Under-boot plate for the right foot of a worn frame. A strut beside the leg ends on it.

- Datum: the floor under the strut's ball joint. The heel's middle is 72 mm inward; its back is 40 mm behind.
- The strut's foot block, 40 mm long, is held by two M4 screws, 13 mm ahead of and behind the datum.
- The boot heel is up to 94 mm wide and must stay centred. It may stand 12 mm off the floor at most, including a 3 mm grip pad underneath.
- A heel basket goes on behind the boot with four 4 mm rivets, 18 mm either side of the heel's middle, 32 and 72 mm up.
- Heel down, the load goes straight to the floor. Heel up, the strut's load hangs from the basket: 200 N on every step, 400 N at worst.
- Thousands of steps a day, grit and wet floors. 100 a year.

The heel-up case decides everything: the load hangs 72 mm beside and 43 mm ahead of the back tab, which bends and twists a flat plate. Thickness helps most, so I take 6 mm 5052-H32, which also bends tightly without cracking.

It is one laser-cut blank. A 30 mm bar runs under the heel to a spine 56 mm wide, which turns up as the back tab. At that bend 8,600 / 336 = 26 MPa of bending and 14,400 / 625 = 23 of twist make 47 together. The bar has 200 × 44 / 180 = 49 MPa at the spine. Yield is 193 MPa, so 400 N is safe too; the corner's fatigue life is to be tested.

The back bend has an inside radius of 12 mm and the side tabs 9 mm. Those tabs stand 98 mm apart, end free and only centre the boot.

The screw and rivet holes are narrower than the plate is thick, and some lie near a bend, so they are drilled in a jig after bending. Powder coating keeps the wet off.

The model, in build123d:

```python
"""Right stirrup."""

import math
from collections import namedtuple
from dataclasses import dataclass, replace
from functools import cache
from typing import NamedTuple
from build123d import *

X, Y, Z = Vector(1, 0, 0), Vector(0, 1, 0), Vector(0, 0, 1)
LEAD = 0.3  # lead-in of bores and shaft ends
PITCH = {3: 0.5, 4: 0.7, 5: 0.8, 6: 1, 8: 1.25, 10: 1.5}
CLEAR = {3: 3.4, 4: 4.5, 5: 5.5, 6: 6.6, 8: 9}


class Rivet(NamedTuple):
    """A solid rivet, and the ISO 7093 washer that keeps its head off cloth or plastic."""
    d: float
    hole: float
    head: tuple  # across, high
    washer: tuple  # bore, outside, thick


BUCKLE_RIVET = Rivet(4, 4.1, (7, 2.4), (4.3, 12, 1))
CAGE_RIVET = BUCKLE_RIVET
SOLE_T, STIRRUP_T, TAB_R, BACK_TAB_R, STIRRUP_K = 3, 6, 9, 12, 0.43  # thicknesses and inside radii
HEEL_X, HEEL_W, HEEL_BACK, HEEL_BAR, SPINE_W = -72, 98, 40, (-18, 12), 56  # it takes a work boot; bar and spine lie under the heel
SPINE_FILLET = HEEL_BACK - BACK_TAB_R - HEEL_BAR[1]  # it runs from the bar right up to the back bend
SPINE_WAIST, TAB_RELIEF = 5, 32  # from the heel's middle: in to the spine's edge at the front, and out to the side tab's relief
TAB_Y, TAB_W, TAB_TOP, TAB_HOLE, BACK_TAB_TOP = -30, 12, 31, 5, 80
FOOT_L = 40
FOOT_W = 16
FOOT_RIB = 22
FOOT_SCREWS = (-13, 13)
CAGE_RIVETS, HEEL_WINDOW = [(x, z) for x in (-18, 18) for z in (32, 72)], (40, 72, 20)  # through back tab and cage: from, to and wide


def rounded(*corners):
    """A face through corners (x, y), or (x, y, radius) where they are filleted."""
    points, ends, edges = [Vector(c[0], c[1]) for c in corners], [], []
    for k, point in enumerate(points):
        radius = corners[k][2] if len(corners[k]) > 2 else 0
        back, on = (points[k - 1] - point).normalized(), (points[(k + 1) % len(points)] - point).normalized()
        half = math.radians(back.get_angle(on)) / 2
        ends.append((point + back * (radius / math.tan(half)), point + on * (radius / math.tan(half))))
        if radius:
            edges.append(Edge.make_three_point_arc(ends[k][0], point + (back + on).normalized() * (radius / math.sin(half) - radius), ends[k][1]))
    edges += [Edge.make_line(ends[k - 1][1], ends[k][0]) for k in range(len(points)) if (ends[k - 1][1] - ends[k][0]).length > 1e-6]
    return Face(Wire(edges))


@dataclass(frozen=True)
class Drilling:
    """A hole from its mouth. kind: drill, flat (flat floor), ream, bore (bored to a flat floor) or tap. head: a counterbore (across, deep)."""
    kind: str
    at: tuple
    into: Vector
    d: float
    depth: float
    through: bool = False
    head: tuple = None
    pitch: float = None
    lead: float = LEAD

    @property
    def thread(self):
        return self.pitch or PITCH[self.d]

    @property
    def pilot(self):
        """The drill that opens it, and how deep that cuts its full size."""
        if self.kind == "tap":
            return math.ceil((self.d - self.thread) * 10 - 1e-6) / 10, self.depth + 3 * self.thread * (not self.through)
        if self.kind == "ream":
            return round(self.d, 1) - (0.2 if self.d <= 13 else 0.25), self.depth + (not self.through)
        return math.floor(4 * self.d - 2) / 4 if self.kind == "bore" else self.d, self.depth

    def mirrored(self):
        return replace(self, at=(-self.at[0], *self.at[1:]), into=Vector(-self.into.X, self.into.Y, self.into.Z))

    def solid(self):
        r, (core, deep) = self.d / 2, self.pilot
        lead = self.lead if self.kind in ("ream", "bore") else 0
        mouth = [(self.head[0] / 2, 0), (self.head[0] / 2, self.head[1]), (r, self.head[1])] if self.head else [(r + lead, 0), (r, lead)]
        if self.through:
            floor = [(r, self.depth - lead), (r + lead, self.depth), (0, self.depth)]
        elif self.kind in ("flat", "bore"):
            floor = [(r, self.depth), (0, self.depth)]
        else:
            floor = [(r, self.depth), (core / 2, self.depth), (core / 2, deep), (0, deep + 0.3 * core)]
        section = Wire.make_polygon([(x, 0, z) for x, z in dict.fromkeys([(0, 0), *mouth, *floor])])
        return Plane(self.at, z_dir=self.into) * Solid.revolve(Face(section), 360, Axis.Z)


def drilled(holes):
    return [hole.solid() for hole in holes]


Bend = namedtuple("Bend", "start across angle radius allowance reach before")


class Folded:
    """A flat blank that is bent about straight lines. Its base lies `lift` above `plane`; layers with the same bends nest."""

    def __init__(self, plane, thickness, lift=0, k=0.5):
        self.base, self.thickness, self.lift, self.k, self.chains = plane.offset(lift).location, thickness, lift, k, []
        self.restart()

    def restart(self, heading=X, spot=(0, 0)):
        """Begins another run of bends from the base."""
        self.frame, self.heading, self.spot = self.base, heading, Vector(spot)
        self.chains.append([])
        return self

    def fold(self, run, angle, inside, skew=0, reach=400):
        """After `run` along the heading, bends up by `angle` about a line that is skewed from square."""
        start, across = self.spot + self.heading * run, self.heading.rotate(Axis.Z, skew)
        allowance = math.radians(abs(angle)) * (inside + self.k * self.thickness)
        bend = Bend(start, across, angle, inside, allowance, reach, self.frame)
        self.chains[-1].append(bend)
        self.frame, self.spot = self.bent(bend), start + self.heading * (allowance / across.dot(self.heading))
        return self

    def bent(self, bend, share=1):
        """The frame of the blank after a bend, or after a share of it."""
        axis = Axis(bend.start + Z * (self.thickness + bend.radius if bend.angle > 0 else -bend.radius), bend.across.cross(Z))
        return bend.before * Pos(axis.position) * Location((0, 0, 0), axis.direction, bend.angle * share) * Pos(-axis.position - bend.across * (bend.allowance * share))

    def over(self, point):
        """The frame of the blank at a point of the last run of bends."""
        frame = self.base
        for bend in self.chains[-1]:
            share = (point - bend.start).dot(bend.across) / bend.allowance
            frame = self.bent(bend, min(share, 1)) if share > 0 else frame
        return frame

    def turn(self, run, angle, radius, skew=0):
        """The same, with the radius of the face that `lift` is measured from."""
        return self.fold(run, angle, radius - self.lift - self.thickness if angle > 0 else radius + self.lift, skew)

    def onto(self, plane, radius):
        """Bends over to lie on another plane, whose origin is further on."""
        point, normal = self.local(plane.offset(self.lift).origin), self.local(self.frame.position + plane.z_dir) - self.local(self.frame.position)
        across = Vector(normal.X, normal.Y).normalized()
        across *= math.copysign(1, across.dot(self.heading))
        angle = math.degrees(math.atan2(-normal.dot(across), normal.Z))
        setback = (radius - math.copysign(1, angle) * self.lift) * math.tan(math.radians(abs(angle)) / 2)
        run = (point - self.spot).dot(normal) / self.heading.dot(normal) - setback / across.dot(self.heading)
        return self.turn(run, angle, radius, math.degrees(math.atan2(self.heading.cross(across).Z, self.heading.dot(across))))

    def local(self, point):
        return (self.frame.inverse() * Pos(point)).position

    def flat(self, point):
        """Where a point over the last face lies in the blank."""
        return Vector(self.local(point).X, self.local(point).Y)

    def run_to(self, point):
        return (self.flat(point) - self.spot).dot(self.heading)

    def here(self, run=0, height=0):
        """A frame on the last face: x along the heading, z through the stock from its base."""
        return self.frame * Plane(self.spot + self.heading * run + Z * height, self.heading, Z).location

    def zone(self, bend, blank):
        """The part of the blank that lies in a bend, rolled round its axis."""
        along, t = Z.cross(bend.across), self.thickness
        corners = [Vector(v) - bend.start for v in blank.vertices()]
        ends = [sorted(c.dot(along) for c in corners if abs(c.dot(bend.across) - s) < 1e-4) for s in (0, bend.allowance)]
        axis = Axis(bend.start + Z * (t + bend.radius if bend.angle > 0 else -bend.radius), bend.across.cross(Z) * math.copysign(1, bend.angle))

        def section(share):
            a, b = (bend.start + along * (ends[0][k] + (ends[1][k] - ends[0][k]) * share) for k in (0, -1))
            return Wire.make_polygon([a, b, b + Z * t, a + Z * t]).rotate(axis, abs(bend.angle) * share)

        if all(abs(ends[0][k] - ends[1][k]) < 1e-5 for k in (0, -1)):
            return Solid.revolve(Face(section(0)), abs(bend.angle), axis)
        steps = max(4, round(abs(bend.angle) / 15))
        return Solid.make_loft([section(k / steps) for k in range(steps + 1)])

    def opening(self, window):
        """The room of a window that reaches into the last run of bends; its walls stand square to the sheet."""
        shares, middle = [k / 8 for k in range(9)], Plane(self.over(window.center()) * Pos(window.center()))
        rays = [[Axis(self.over(point) * Pos(point)) for point in edge.positions(shares)] for edge in window.outer_wire().order_edges()]
        rims = [Wire([Edge.make_spline([middle.offset(height).intersect(ray) for ray in row], parameters=shares) for row in rays]) for height in (-2 * self.thickness, 2 * self.thickness)]
        return Solid.make_loft(rims, ruled=True)

    def solid(self, blank):
        def between(bend, near, far):
            along = Z.cross(bend.across) * bend.reach
            a, b = bend.start + bend.across * near, bend.start + bend.across * far
            return Face(Wire.make_polygon([a - along, b - along, b + along, a + along]))

        faces, solids = [(self.base, blank)], []
        for chain in self.chains:
            parent = 0
            for bend in chain:
                frame, face = faces[parent]
                solids.append(frame * self.zone(bend, face & between(bend, 0, bend.allowance)))
                faces[parent] = frame, face - between(bend, 0, 2000)
                faces.append((self.bent(bend), face & between(bend, bend.allowance, 2000)))
                parent = len(faces) - 1
        solids += [frame * Solid.extrude(flat, Z * self.thickness) for frame, face in faces if face for flat in face.faces()]
        return solids[0].fuse(*solids[1:], tol=1e-4) if len(solids) > 1 else solids[0]


def band(start, end, width, corner=0):
    """The blank of a straight strap."""
    side = Z.cross((Vector(end) - Vector(start)).normalized()) * (width / 2)
    return rounded(*((p.X, p.Y, corner) for p in (Vector(start) - side, Vector(end) - side, Vector(end) + side, Vector(start) + side)))


def formed(fold, blank):
    with BuildPart() as piece:
        add(fold.solid(blank))
    return piece.part


def other_hand(left):
    with BuildPart() as right:
        add(left)
        mirror(about=Plane.YZ, mode=Mode.REPLACE)
    return right.part


STIRRUP_HOLES = [*(Drilling("drill", (0, y, SOLE_T), Z, CLEAR[4], STIRRUP_T, True) for y in FOOT_SCREWS),
                 *(Drilling("drill", (HEEL_X + way * (HEEL_W / 2 + STIRRUP_T), TAB_Y, TAB_TOP - TAB_W / 2), X * -way, TAB_HOLE, STIRRUP_T, True) for way in (1, -1)),
                 *(Drilling("drill", (HEEL_X + x, HEEL_BACK + STIRRUP_T, z), -Y, CAGE_RIVET.hole, STIRRUP_T, True) for x, z in CAGE_RIVETS)]


def stirrup_outline(side, back, side_r=3, back_r=3):
    """Seen from above: the plate under the strut, the bar under the heel, and three arms that reach `side` and `back`."""
    spine, tab, pad, (front, rear) = SPINE_W / 2, TAB_W / 2, FOOT_L / 2 + 1, HEEL_BAR
    relief = (front - TAB_Y - tab) / 2
    return rounded((FOOT_RIB + 1, -pad, 15), (FOOT_RIB + 1, pad, 15), (-FOOT_W / 2 - 2, pad, 4), (-FOOT_W - 2, rear, 6), (HEEL_X + spine, rear, SPINE_FILLET),
                   (HEEL_X + spine, back, back_r), (HEEL_X - spine, back, back_r), (HEEL_X - spine, HEEL_BACK - BACK_TAB_R - 3, 10), (HEEL_X - SPINE_WAIST, TAB_Y + tab, 6),
                   (HEEL_X - side, TAB_Y + tab, side_r), (HEEL_X - side, TAB_Y - tab, side_r), (HEEL_X + side, TAB_Y - tab, side_r), (HEEL_X + side, TAB_Y + tab, side_r),
                   (HEEL_X + TAB_RELIEF, TAB_Y + tab, relief), (HEEL_X + TAB_RELIEF, front, relief), (-FOOT_W - 2, front, 4), (-FOOT_W / 2 - 2, -pad, 4))


def heel_window(x, floor):
    low, high, wide = HEEL_WINDOW
    return band((x, floor + low), (x, floor + high), wide, wide / 2)


def stirrup():
    fold, top = Folded(Plane.XY.offset(SOLE_T), STIRRUP_T, k=STIRRUP_K), SOLE_T + STIRRUP_T
    for heading in (X, -X):
        fold.restart(heading, (HEEL_X, TAB_Y)).fold(HEEL_W / 2 - TAB_R, 90, TAB_R, reach=TAB_W / 2 + 1)
    side = HEEL_X - fold.spot.X + TAB_TOP - TAB_R - top
    fold.restart(Y, (HEEL_X, 0)).fold(HEEL_BACK - BACK_TAB_R, 90, BACK_TAB_R, reach=SPINE_W / 2 + 1)
    floor = fold.spot.Y - BACK_TAB_R - top  # where the back tab's heights count from in the blank
    return fold, stirrup_outline(side, floor + BACK_TAB_TOP, TAB_W / 2, 10).cut(heel_window(HEEL_X, floor)).face()


@cache
def make_left_stirrup():
    with BuildPart() as plate:
        add(formed(*stirrup()))
        add(drilled(STIRRUP_HOLES), mode=Mode.SUBTRACT)
    return plate.part


@cache
def make_right_stirrup():
    return other_hand(make_left_stirrup())


result = make_right_stirrup()
```
